Under the deck of a mobile robot, uprights hold the frame on which a 120 kg arm stands. Each upright stands on a steel shelf, with one face 2.2 mm from the edge of the shelf's hatch, and carries a 50.8 mm wide square rail with 10 mm corner radii, whose underside is 330.8 mm above the shelf; it is fixed to both for good. When the arm brakes hard, the four uprights nearest to it each take up to 3.9 kN along their length and 1.1 kN sideways at the top, and there is no room for diagonals between the electrical units. The whole frame is oven-coated after joining. Five are needed in each robot, 250 a year.

With no diagonals, the post itself must resist sway, so bending governs. Held at both ends, it sees 1,100 N × 0.331 m / 2 = 182 N m.

Square tube in S235, 50.8 mm with a 5 mm wall, has a section modulus of about 11,200 mm³. The stress is 16 MPa and the top moves about 0.06 mm, which keeps the arm's foot steady. The 3.9 kN along it adds under 5 MPa. The tube is as wide as the rail, so their faces line up.

The post is a length of 330.8 mm, sawn square at both ends, bevelled at the foot and welded to shelf and rail. Under the rail's rounded corners two of its walls stand clear, by 1.3 mm at their inner face and 10 mm at their outer one, and the weld must fill that groove. Beside the hatch, 2.2 mm of shelf is too narrow for a normal fillet on a 5 mm wall, which would overhang the edge by 2.8 mm. The foot of that wall is therefore ground back 4 mm at 45°, and the weld fills the bevel. The opposite wall is ground too, so that the same post fits either side of the hatch without being turned. Those welds shut the tube, so a 5 mm hole halfway up one wall lets hot air out during welding and in the coating oven.

CAD program (CadQuery, mm):

```python
"""Post, drawn lying along X with its middle at the origin; in the robot it stands upright on the shelf."""

import cadquery as cq

SKIRT_Z = 320
SKIN = 2.28
DECK_Z = 715
DECK_T = 4.76
FRAME_TOP = DECK_Z - DECK_T
SHELF_T = 6.35
SHELF_Z = SKIRT_Z + SKIN + SHELF_T
TUBE, TUBE_T = 50.8, 5

POST_L = FRAME_TOP - TUBE - SHELF_Z
VENT = 5
FOOT_BEVEL = 4  # at 45 degrees, for the weld beside the hatch; the foot is the end at +X
length = POST_L

bore = (
    cq.Workplane("YZ")
    .rect(TUBE - 2 * TUBE_T, TUBE - 2 * TUBE_T)
    .extrude(length / 2, both=True)
    .edges("|X")
    .fillet(TUBE_T)
)
part = (
    cq.Workplane("YZ")
    .rect(TUBE, TUBE)
    .extrude(length / 2, both=True)
    .edges("|X")
    .fillet(2 * TUBE_T)
    .cut(bore)
)

vent = cq.Workplane("XY", origin=(0, 0, TUBE / 2)).circle(VENT / 2).extrude(-TUBE_T)
part = part.cut(vent)

for s in (-1, 1):  # either wall may face the hatch
    foot, face = length / 2 + 1, s * (TUBE / 2 + 1)  # the cut starts 1 mm outside the tube
    bevel = (
        cq.Workplane("XY")
        .polyline([(foot, face), (foot - FOOT_BEVEL - 2, face), (foot, face - s * (FOOT_BEVEL + 2))])
        .close()
        .extrude(TUBE / 2, both=True)
    )
    part = part.cut(bevel)

result = part
```
